A robot's upper arm has an opening about 92 mm across over its elbow joint, through which fitters reach screws and wiring. We need the lid, 500 a year, for a dry hall; it carries no load beyond knocks. Take the joint axis on the flat seat as datum, with x pointing away from the shoulder and z, the second coordinate, across the arm towards its hollow side. M3 threads, 6 mm deep, lie at (−51, 23), (−36, −42) and (51, 10). Towards the shoulder the seat ends at a step of 70 mm radius about (−2, −3). The lid must continue the arm's skin: at the seat the round end has a 60 mm radius and runs on towards the shoulder into a hollow side of 230 mm radius about (−115, 266) and a full one of 990 mm about (−196, 909), all of which lean in at 26°, and the outer face is a 3.4 m crown with its top line at x = −260, 13 mm above the seat at the axis and falling away from the shoulder.

The skin rounds over from a crowned face into leaning sides and the arm is seen from all sides, so I mould the lid in ABS in its final colour. A folded sheet could not follow the round end. The wall is about 2.5 mm.

The edge towards the shoulder has a 69.5 mm radius, leaving a 0.5 mm gap to the step so that tolerances don't make the lid bind. That edge has 1° of draft; the other sides already lean in enough to leave the mould.

The screw heads sit in round wells 6.5 mm wide over a 3 mm floor, below the skin. The well at the far end lies close to the rim, so I join the two, which avoids a thin blade of steel in the mould. A 9 mm round runs along the edge of the outer face.

The part in CadQuery (millimetres):

```python
"""J3 cover: the lid over the elbow joint.

The origin lies on the shoulder's axis. The brief's datum is at (270, 145, 0), and y points out of the seat.
"""

from math import radians, sqrt, tan
import cadquery as cq

CLEARANCE = {3: 3.4, 4: 4.5, 5: 5.5, 6: 6.6, 8: 9, 10: 11}  # ISO 273
COVER_WALL, COVER_GAP = 2.5, 0.5
MOULD_DRAFT, WELL_WALL, WELL_FLOOR, WELL = 1, 2, 3, {3: 6.5, 4: 8.5}  # mouldings: degrees, and the wells in which their screw heads lie
UPPER_ARM = 270
SHOULDER_R, ELBOW_R, WAIST_R, BELLY_R = 88, 70, 220, 1000
ARM_FACE = 168
ARM_CROWN_R = 3400
ARM_BEVEL = 26
ARM_FLANK = (138, 6.5)  # where the bevel starts: y, inset
CAP_SEAT, CAP_CENTRE, CAP_RADIUS = 145, (268, -3), 70
CAP_SCREWS = {(219, 23): False, (234, -42): False, (321, 10): True}  # True: its well runs out along +X


def side(y):
    """A workplane for outlines in x and z; extrude by a negative distance to go along +Y."""
    return cq.Workplane("XZ", origin=(0, y, 0))


def arm_outline(y, inset):
    """Two hubs, joined by a hollow arc along the back and a full one along the belly."""
    a, b, ra, rb = cq.Vector(0, 0), cq.Vector(UPPER_ARM, 0), SHOULDER_R - inset, ELBOW_R - inset

    def centre(to_a, to_b):
        x = (to_a**2 - to_b**2 + UPPER_ARM**2) / (2 * UPPER_ARM)
        return cq.Vector(x, sqrt(to_a**2 - x**2))

    waist, belly = centre(WAIST_R + SHOULDER_R, WAIST_R + ELBOW_R), centre(BELLY_R - SHOULDER_R, BELLY_R - ELBOW_R)
    ends = [
        a + (a - belly).normalized() * ra,
        b + (b - belly).normalized() * rb,
        b + (waist - b).normalized() * rb,
        a + (waist - a).normalized() * ra,
    ]
    ends = [(p.x, p.y) for p in ends]
    return (
        side(y)
        .moveTo(*ends[0])
        .threePointArc((belly.x, belly.y - (BELLY_R - inset)), ends[1])
        .threePointArc((UPPER_ARM + rb, 0), ends[2])
        .threePointArc((waist.x, waist.y - (WAIST_R + inset)), ends[3])
        .threePointArc((-ra, 0), ends[0])
        .close()
    )


def arm_skin(wall=0):
    """The upper arm's outer side: a bevel, and a face that falls away toward the elbow."""
    y, inset = ARM_FLANK
    top = ARM_FACE + 2
    foot = arm_outline(y, inset + wall).val()
    head = arm_outline(top, inset + wall + (top - y) * tan(radians(ARM_BEVEL))).val()
    crown = cq.Workplane("XY", origin=(10, ARM_FACE - ARM_CROWN_R, -120)).circle(ARM_CROWN_R - wall).extrude(240)
    return (
        cq.Workplane(obj=cq.Solid.makeLoft([foot, head], True))
        .intersect(crown)
        .faces("%CYLINDER")
        .edges()
        .fillet(9 - wall)
    )


height = ARM_FACE + 2 - CAP_SEAT
screws = list(CAP_SCREWS)


def cap_body(wall=0):
    """The arm's skin within the cap's drafted edge."""
    edge = CAP_RADIUS - COVER_GAP - wall
    plug = (
        cq.Workplane("XY", origin=(CAP_CENTRE[0], CAP_SEAT, CAP_CENTRE[1]))
        .polyline([(0, 0), (edge, 0), (edge - height * tan(radians(MOULD_DRAFT)), height), (0, height)])
        .close()
        .revolve(360, (0, 0), (0, 1))
    )
    return arm_skin(wall).intersect(plug)


# Drafted wells for the heads of the screws
heads = side(CAP_SEAT + WELL_FLOOR).pushPoints(screws).circle(WELL[3] / 2).extrude(-height, taper=-MOULD_DRAFT)
cover = cap_body().cut(heads)

# The cover's room: the wells are taken from it, and leave their walls, rounded into the skin
room = cap_body(COVER_WALL)
width = WELL[3] + 2 * WELL_WALL
for (x, z), runs_out in CAP_SCREWS.items():
    if runs_out:
        mouth = side(CAP_SEAT - 1).center(x + 10, z).slot2D(20 + width, width)
    else:
        mouth = side(CAP_SEAT - 1).center(x, z).circle(width / 2)
    room = room.cut(mouth.extrude(-height, taper=-MOULD_DRAFT))
    # the well's rim in the skin, without the upright edges of its wall
    rim = cq.selectors.BoxSelector((x - 6, CAP_SEAT + 0.01, z - 6), (x + 8, ARM_FACE + 2, z + 6))
    room = (
        room.edges(rim)
        .filter(lambda e: e.BoundingBox().xlen > 0.1 * e.BoundingBox().ylen)
        .fillet(WELL_WALL / 2)
    )

holes = side(CAP_SEAT).pushPoints(screws).circle(CLEARANCE[3] / 2).extrude(-WELL_FLOOR)

result = cover.cut(room).cut(holes)
```
